Sixty a year: the bracket that carries a robot's left drive arm and its springs. Datum is the floor below the wheel axle on the robot's centre plane, x rearward, y outward. It bolts to a wall at y 100 with three M6 studs (x -15, 48, 111; z 292) and four M6 screws (x -124, 113; z 128, 156). A 20 mm pivot pin at x 100, z 72 locates it and is held beyond the wall too. The arm fills y 113 to 167, and the tyre begins at y 175. Two springs push up at z 181, x -96, y 125.5 and 154.5, on pilots with 8 mm pegs. Rubber buffers with M6 studs stop the arm at y 140: one hangs from z 181 at x -56, one stands on z 55.3 at x -96. Springs and upper buffer together lift with 400 N. For service, a 6 mm pin at x -104, z 119 holds the arm up.

Springs and buffers need two ledges facing each other, and the wall needs a flat plate. One 5 mm S235 blank gives all three, laser-cut and bent twice. The upper ledge is 72 mm wide and ends at y 170, 5 mm from the tyre. At its root, 400 N × 35 mm = 14 N m, and 14,000 / (72 × 25 / 6) gives 47 MPa. The lower ledge takes only the rebound and is 32 mm wide.

The pivot pin is welded into a 20.3 mm hole and sets the position, so the seven fixing holes are 7 mm wide and never fight it. The spring pilots sit in reamed holes, the buffers in threads tapped into the ledges. Below the 6.5 mm service-pin hole, a 12 mm hole takes a bar to lever the arm up. A large window saves about 0.4 kg. Tumbling breaks the edges, and zinc follows the welding.

CAD program (FreeCAD, mm):

```python
"""Drive bracket left: drawn as the right one and mirrored at the end, so the finished part's outward side is -y."""

import math

import FreeCAD as App
import Part
from FreeCAD import Vector

WALL_Y = 100
WHEEL_R = 100
DRIVE_Y = 140
PIVOT, PIVOT_D, SWING = (100, -28), 20, 5.7  # 20 mm of travel at the wheel
SPRING_X = -96
SPRING_PITCH = 29
SPRING_FITTED = 75
NOSE_Y = (-9, 6)
PAD_AT = (-56, 49)
REBOUND_Y = -44.7
LOCK_HOLE = (-108, -1.5)
PRY_HOLE = (-112, -15)
BRACKET_T = 5
UP = Vector(0, 0, 1)
REAR = Vector(1, 0, 0)
RIGHT = Vector(0, 1, 0)
SIDES = (-1, 1)


def holes(points, d, way):
    """Cylinders through the sheet, from points on its face."""
    return [Part.makeCylinder(d / 2, BRACKET_T, p, way) for p in points]


def outline(points, radii):
    """A polygon face, each corner rounded by its radius, or sharp where that is 0."""
    corners = []
    for i, (p, r) in enumerate(zip(points, radii)):
        if not r:
            corners.append((p, p, p))
            continue
        a = (points[i - 1] - p).normalize()
        b = (points[(i + 1) % len(points)] - p).normalize()
        half = a.getAngle(b) / 2
        setback = r / math.tan(half)
        middle = p + (a + b).normalize() * (r / math.sin(half) - r)
        corners.append((p + a * setback, middle, p + b * setback))
    edges = []
    for i, (start, middle, end) in enumerate(corners):
        edges.append(Part.makeLine(corners[i - 1][2], start))
        if radii[i]:
            edges.append(Part.Arc(start, middle, end).toShape())
    return Part.Face(Part.Wire(edges))


def prism(corners, axis, start, end):
    """An extruded polygon, in (y, z) for x and (x, z) for y; a third number rounds that corner."""
    if axis == "x":
        points, way = [Vector(start, c[0], c[1]) for c in corners], REAR
    else:
        points, way = [Vector(c[0], start, c[1]) for c in corners], RIGHT
    radii = [c[2] if len(c) > 2 else 0 for c in corners]
    return outline(points, radii).extrude(way * (end - start))


BRACKET_Y = WALL_Y + BRACKET_T
DRIVE_NUTS = [Vector(x, WALL_Y, 292) for x in (-15, 48, 111)]
DRIVE_SCREWS = [Vector(x, WALL_Y, z) for x in (-124, 113) for z in (128, 156)]


def make_drive_bracket_right():
    seat, ledge, reach = WHEEL_R + NOSE_Y[1] + SPRING_FITTED, WHEEL_R + REBOUND_Y, DRIVE_Y + 30
    bend = 2 * BRACKET_T
    top, bottom = seat + BRACKET_T - bend - 5, ledge - BRACKET_T + bend + 5

    plate = prism([(-136, bottom, 6), (62, bottom, 6), (76, 52, 6), (126, 52, 12), (126, 305, 10), (-30, 305, 10), (-30, top, 4), (-136, top, 6)], "y", WALL_Y, BRACKET_Y)
    upper = prism([
        (reach, seat + BRACKET_T), (WALL_Y, seat + BRACKET_T, bend), (WALL_Y, top - 1),
        (BRACKET_Y, top - 1), (BRACKET_Y, seat, BRACKET_T), (reach, seat),
    ], "x", -114, -42)
    lower = prism([
        (WALL_Y, bottom + 1), (WALL_Y, ledge - BRACKET_T, bend), (DRIVE_Y + 14, ledge - BRACKET_T),
        (DRIVE_Y + 14, ledge), (BRACKET_Y, ledge, BRACKET_T), (BRACKET_Y, bottom + 1),
    ], "x", -112, -80)
    bracket = plate.fuse([upper, lower]).removeSplitter()

    cuts = [prism([(5, 130, 20), (90, 130, 20), (90, 265, 20), (5, 265, 20)], "y", WALL_Y, BRACKET_Y)]
    cuts += holes(DRIVE_NUTS + DRIVE_SCREWS, 7, RIGHT)  # wide, since the pivot pin locates the module
    pivot = Vector(PIVOT[0], WALL_Y, WHEEL_R + PIVOT[1])
    cuts += holes([pivot], PIVOT_D + 0.3, RIGHT)
    cuts += holes([Vector(PRY_HOLE[0], WALL_Y, WHEEL_R + PRY_HOLE[1])], 12, RIGHT)  # an 8 mm bar set in here levers the arm's nose up to the service pin's hole
    lifted = pivot + App.Rotation(RIGHT, SWING).multVec(Vector(LOCK_HOLE[0] - PIVOT[0], 0, LOCK_HOLE[1] - PIVOT[1]))
    cuts += holes([lifted], 6.5, RIGHT)
    cuts += holes([Vector(SPRING_X, DRIVE_Y + s * SPRING_PITCH / 2, seat) for s in SIDES], 8, UP)
    cuts += holes([Vector(PAD_AT[0], DRIVE_Y, seat), Vector(SPRING_X, DRIVE_Y, ledge - BRACKET_T)], 6, UP)
    return bracket.cut(cuts).removeSplitter()


part = make_drive_bracket_right()

result = part.mirror(Vector(0, 0, 0), RIGHT)
Part.show(result)
```
